A 300 g battery pack, 44 mm long, 102 mm wide and 28 mm high, stands loose on the flat floor of a rover that jolts over rocks and may end up on its side or back. Design what holds it down and keeps it from sliding in either direction: the floor offers two 3.4 mm holes, 61.5 mm to each side of the pack's centre across its width, for M3 screws from below, and a foam pad of 20 x 90 x 6 mm on top of the pack is to be squeezed to about 4 mm. The pack's sleeve must not be cut, and it must come out with the two screws; one set is built a year.

Two screws must stop movement in three directions, so the strap is a hat with side tabs. It is cut from one 1.21 mm 5052 blank and bent from its top.

The top lies 32 mm above the floor on its underside: 28 mm of pack and 4 mm of squeezed foam. The foam takes up differences between packs and presses them down. The legs are 24 mm wide and stand 0.8 mm clear of the pack's ends, so the strap goes on without scraping the sleeve, and they stop the pack sideways once it has slid that far.

Two tabs, 20 mm wide, hang from the top at the long flanks with the same clearance. They overlap the pack by about 13 mm and stop it fore and aft. The feet turn outward and carry clinch nuts in 4.2 mm holes, so the screws go in from under the floor and need no spanner inside.

At each jolt the pack can slide 0.8 mm against the tabs and legs, and square cut edges there may cut its sleeve and short the cells to the strap. So the edges of tabs and legs on the pack's side are rounded to about 0.3 mm. This is done when the blank is deburred, before it is bent, while a file still reaches every edge.

CAD program (OpenSCAD, mm):

```openscad
// Battery strap.

$fn = 96;

CLINCH_HOLE = 4.2;  // M3 self-clinching nut
SHEET_T = 1.21;  // the bends' inside radius is one thickness
BATTERY = [44, 102, 28];
STRAP_W = 24;
STRAP_FOOT = 14;
STRAP_SCREW_Y = 61.5;
STRAP_TAB = 20;
STRAP_TAB_DROP = 18;
STRAP_PLAY = 0.8;
FOAM_SQUEEZED = 4;
STRAP_EDGE_R = 0.3;  // on the pack's side of tabs and legs, so that they don't cut its sleeve

STRAP_REACH = BATTERY[0] / 2 + SHEET_T + STRAP_PLAY;
STRAP_HALF = BATTERY[1] / 2 + SHEET_T + STRAP_PLAY;
STRAP_TOP = BATTERY[2] + FOAM_SQUEEZED + SHEET_T;

t = SHEET_T;
step = 360 / $fn;

// The sheet's edge from the pack's side outward: [depth in the sheet, inset from the flank].
edge = concat(
    [for (a = [0:step:90]) STRAP_EDGE_R * [1 - cos(a), 1 - sin(a)]],
    [[t, 0]]
);

// A strip's path is a list of [point on the pack's side, normal into the sheet, shift per inset], in x and z.

// Bend from the top down to a tab or leg.
function upper_bend(reach) = [
    for (a = [90:-step:0])
        let (n = [cos(a), sin(a)])
            [[reach - 2 * t, STRAP_TOP - 2 * t] + t * n, n, [0, 0]]
];

// Bend from a leg out to its foot.
function lower_bend() = [
    for (a = [180:step:270])
        let (n = -[cos(a), sin(a)])
            [[STRAP_HALF + t, 2 * t] - 2 * t * n, n, [0, 0]]
];

tab_path = concat(
    upper_bend(STRAP_REACH),
    [[[STRAP_REACH - t, STRAP_TOP - STRAP_TAB_DROP], [1, 0], [0, 1]]]  // rounded lower edge
);

leg_path = concat(
    upper_bend(STRAP_HALF),
    lower_bend(),
    [[[STRAP_HALF + STRAP_FOOT, 0], [0, 1], [0, 0]]]
);

function mirrored(path) = [
    for (i = [len(path) - 1:-1:0])
        [for (v = path[i]) [-v[0], v[1]]]
];

function triangles(a, b, c, d) = [[a, b, c], [a, c, d]];

// Bent strip along x, symmetric about the middle; half_path runs from the top to one end.
module strip(width, half_path) {
    path = concat(mirrored(half_path), half_path);
    n = len(edge);
    m = 2 * n;
    last = (len(path) - 1) * m;

    points = [
        for (s = path, j = [0:m - 1])
            let (
                e = edge[j < n ? j : m - 1 - j],
                p = s[0] + e[0] * s[1] + e[1] * s[2],
                side = j < n ? -1 : 1
            )
                [p[0], side * (width / 2 - e[1]), p[1]]
    ];

    skin = [
        for (s = [0:m:last - m], j = [0:m - 1])
            let (k = (j + 1) % m)
                each triangles(s + j, s + k, s + m + k, s + m + j)
    ];
    start_cap = [
        for (i = [0:n - 2])
            each triangles(m - 1 - i, m - 2 - i, i + 1, i)
    ];
    end_cap = [
        for (i = [0:n - 2])
            each triangles(last + i, last + i + 1, last + m - 2 - i, last + m - 1 - i)
    ];

    polyhedron(points, concat(skin, start_cap, end_cap), convexity = 6);
}

difference() {
    union() {
        strip(STRAP_TAB, tab_path);  // tabs at the battery's flanks
        rotate([0, 0, 90]) strip(STRAP_W, leg_path);  // legs and feet
    }
    for (way = [-1, 1])
        translate([0, way * STRAP_SCREW_Y, -1])
            cylinder(d = CLINCH_HOLE, h = t + 2);
}
```
